This is the large gear that drives a robot's base reducer. Its pinion has 27 teeth of module 2 at 20°, lies 130 from the wheel's axis, and has teeth from 1 below to 21 above the datum.

The datum is the flange face of the reducer's hollow input, Ø140, with eight M6 threads on a 124 circle. Above that face the input has a Ø99.96 collar, 10 high, and then a ball bearing of 100 outside diameter, from 10 to 20, whose outer ring needs a seat in the wheel. A circlip lies directly on top of the bearing.

At peak the wheel passes 136 N m, and it turns at up to 600 rpm in grease. The housing leaves a radius of 109 and a height of 27. We have no machine for grinding gear flanks. Yearly need: 200.

The centre distance fixes the teeth: 2 × 130 / 2 − 27 = 103. That makes the wheel 210 over its tips, 4 clear of the housing all round.

Its face is 20 wide, so that one plain bore covers both the collar and the bearing. The pinion overlaps it by 1 at each side. The teeth are lightly loaded: 136 N m / 0.103 m = 1320 N, or 33 N per mm² of face width times module.

The wheel is a flat ring with no hub. Eight M6 screws clamp it to the flange; their friction, 8 × 15 kN × 0.15 × 0.062 m = 1.1 kN m, is eight times the peak torque. The heads are sunk 7, which puts them 1 below the face.

I turn it from 16MnCr5 tube, drill, hob and case harden it, then grind the bore to press on the bearing. The flanks go to a gear grinding house.

The part in build123d (millimetres):

```python
"""J1 wheel. Z is the height above the robot's floor: the datum, the input's flange face, lies at z = 272."""

import math
from typing import NamedTuple
from build123d import *

TIGHT = 0.01  # interference of a bearing's rings (k5, M6) and of a key in its seat (P9)
LEAD = 0.5  # lead-in chamfer
BACKLASH = 0.1  # of a module
PRESSURE_ANGLE = 20
CLEARANCE = {4: 4.5, 5: 5.5, 6: 6.6, 8: 9, 10: 11, 12: 13.5, 16: 17.5}
COUNTERBORE = {4: 8, 5: 10, 6: 11, 8: 15, 10: 18, 12: 20, 16: 26}
DRILL_POINT = 140


class Bearing(NamedTuple):
    name: str
    bore: float
    outside: float
    width: float
    inner_land: float


B6816 = Bearing("6816", 80, 100, 10, 87)


class Gear(NamedTuple):
    """Spur teeth from z0 to z1, with a tooth on +X."""
    module: float
    teeth: int
    z0: float
    z1: float

    @property
    def pitch(self):
        return self.module * self.teeth / 2

    @property
    def tip(self):
        return self.pitch + self.module


OVER = Rot(180, 0, 0)


def polar(r, angle):
    return r * math.cos(math.radians(angle)), r * math.sin(math.radians(angle))


def outline(points, plane=Plane.XY):
    """A closed outline; a third figure rounds that corner."""
    with BuildSketch(plane) as sketch:
        Polygon(*[p[:2] for p in points], align=None)
        for p in points:
            if len(p) > 2:
                fillet(sketch.vertices().sort_by_distance((*p[:2], 0))[0], p[2])
    return Sketch([f if f.normal_at().dot(plane.z_dir) > 0 else -f for f in sketch.sketch.faces()])


def chamfered(points):
    """The corners of a turned profile (r, z); a third figure chamfers that corner."""
    corners = []
    for before, p, after in zip(points[-1:] + points[:-1], points, points[1:] + points[:1]):
        for q in (before, after) if len(p) > 2 else ():
            share = p[2] / math.dist(p[:2], q[:2])
            corners.append((p[0] + (q[0] - p[0]) * share, p[1] + (q[1] - p[1]) * share))
        if len(p) == 2:
            corners.append(p)
    return corners


def turn(points, mode=Mode.ADD, at=Location(), rounded=False):
    """Revolves a profile (r, z) about the Z of at. Marked corners are chamfered, or rounded on a casting."""
    plane = Plane(at)
    section = Plane(plane.origin, x_dir=plane.x_dir, z_dir=-plane.y_dir)
    revolve(outline(points if rounded else chamfered(points), section), Axis(plane.origin, plane.z_dir), mode=mode)


def housing(bearing):
    """The radius of a seat that the bearing's outer ring is pressed into."""
    return (bearing.outside - TIGHT) / 2


class Holes(NamedTuple):
    """Like holes. Each place is a mouth, with its Z pointing out of the metal."""
    places: list
    d: float  # as drilled or reamed
    depth: float
    through: bool
    thread: float = 0
    pitch: float = 0
    threaded: float = 0  # depth of the thread
    sink: float = 0  # counterbore
    sunk: float = 0
    reamed: bool = False
    point: float = DRILL_POINT
    broken: float = 0  # chamfer of the mouth

    @property
    def mouth(self):
        return self.sink or self.thread or self.d


def clear(places, m, depth, sunk=0, sink=0):
    return Holes(places, CLEARANCE[m], depth, True, sink=sink or COUNTERBORE[m] * bool(sunk), sunk=sunk)


def circle(pcd, angles, z, up=True, at=Location()):
    """Places on a bolt circle: so many at even steps from half a step, or at the angles listed."""
    if isinstance(angles, int):
        angles = [360 * (k + 0.5) / angles for k in range(angles)]
    return [at * Pos(*polar(pcd / 2, a), z) * (Location() if up else OVER) for a in angles]


def hole_profile(h):
    r, wide, proud = h.d / 2, h.mouth / 2, 1.5
    mouth = [(0, proud), (wide + h.broken + proud, proud), (wide, -h.broken)] if h.broken else [(0, proud), (wide, proud)]
    if h.thread and h.threaded >= h.depth:
        return [*mouth, (wide, -h.depth), (0, -h.depth)]
    step = h.sunk or h.threaded
    point = 0 if h.through else r / math.tan(math.radians(h.point / 2))
    return [*mouth, *[(wide, -step), (r, -step)] * bool(step), (r, -h.depth), (0, -h.depth - point)]


def drill(table):
    """Cuts a table of holes into the piece that is being built."""
    for h in table.values():
        with BuildPart(mode=Mode.PRIVATE) as cutter:
            turn(hole_profile(h))
        with Locations(*h.places):
            add(cutter.part, mode=Mode.SUBTRACT)


def keyway(key, z0, z1):
    """Broached through a hub, on +X."""
    extrude(outline([(0, -key.width / 2), (key.roof, -key.width / 2), (key.roof, key.width / 2), (0, key.width / 2)], Plane.XY.offset(z0)), z1 - z0, mode=Mode.SUBTRACT)


def key_outline(key, z, play=0.0):
    with BuildSketch(Plane.YZ.offset(key.floor)) as sketch:
        with Locations((0, z)):
            SlotOverall(key.length - play, key.width - play, rotation=90)
    return sketch.sketch


def keyseat(key, z):
    """Milled into a shaft, on +X."""
    extrude(key_outline(key, z), key.height, mode=Mode.SUBTRACT)


def flank(module, teeth):
    """Points (radius, half the tooth's angle) up an involute flank: root, foot, pitch line, beyond the tip."""
    r, pressure = module * teeth / 2, math.radians(PRESSURE_ANGLE)
    base, root = r * math.cos(pressure), r - 1.25 * module

    def half(radius):
        roll = math.acos(min(base / radius, 1))
        return math.degrees((math.pi - BACKLASH) * module / 2 / (2 * r) + math.tan(pressure) - pressure - math.tan(roll) + roll)

    foot = max(base, root + 0.3 * module)
    return [(root, half(foot) + math.degrees(0.22 * module / root)), *[(radius, half(radius)) for radius in (foot, r, r + 1.05 * module)]]


def cut_teeth(gear):
    step = 360 / gear.teeth
    rising = [polar(r, a) for r, a in flank(gear.module, gear.teeth)]
    falling = [polar(r, step - a) for r, a in flank(gear.module, gear.teeth)]
    with BuildSketch(Plane.XY.offset(gear.z0), mode=Mode.PRIVATE) as gap:
        with BuildLine():
            ThreePointArc(*rising[1:])
            Polyline(rising[1], rising[0], falling[0], falling[1])
            ThreePointArc(*falling[1:])
            Polyline(rising[-1], polar(gear.tip + gear.module, step / 2), falling[-1])
        make_face()
    cutter = extrude(gap.sketch, gear.z1 - gear.z0, dir=(0, 0, 1), mode=Mode.PRIVATE)
    with PolarLocations(0, gear.teeth):
        add(cutter, mode=Mode.SUBTRACT)


J1_WHEEL = Gear(2, 103, 272, 292)
J1_WHEEL_PCD, J1_WHEEL_SCREWS = 124, 8
J1_WHEEL_BLANK = [(housing(B6816), J1_WHEEL.z0, LEAD), (J1_WHEEL.tip, J1_WHEEL.z0), (J1_WHEEL.tip, J1_WHEEL.z1), (housing(B6816), J1_WHEEL.z1, LEAD)]
J1_WHEEL_HOLES = {"hub": clear(circle(J1_WHEEL_PCD, J1_WHEEL_SCREWS, J1_WHEEL.z1), 6, J1_WHEEL.z1 - J1_WHEEL.z0, 7)}
profile = J1_WHEEL_BLANK
holes = J1_WHEEL_HOLES
gear = J1_WHEEL
keyed = None
seats = ()
grooves = ()

with BuildPart() as piece:
    turn(profile)
    for section in grooves:
        turn(section, Mode.SUBTRACT)
    if gear:
        cut_teeth(gear)
    if keyed:
        keyway(*keyed)
    for seat in seats:
        keyseat(*seat)
    drill(holes)

result = piece.part
```
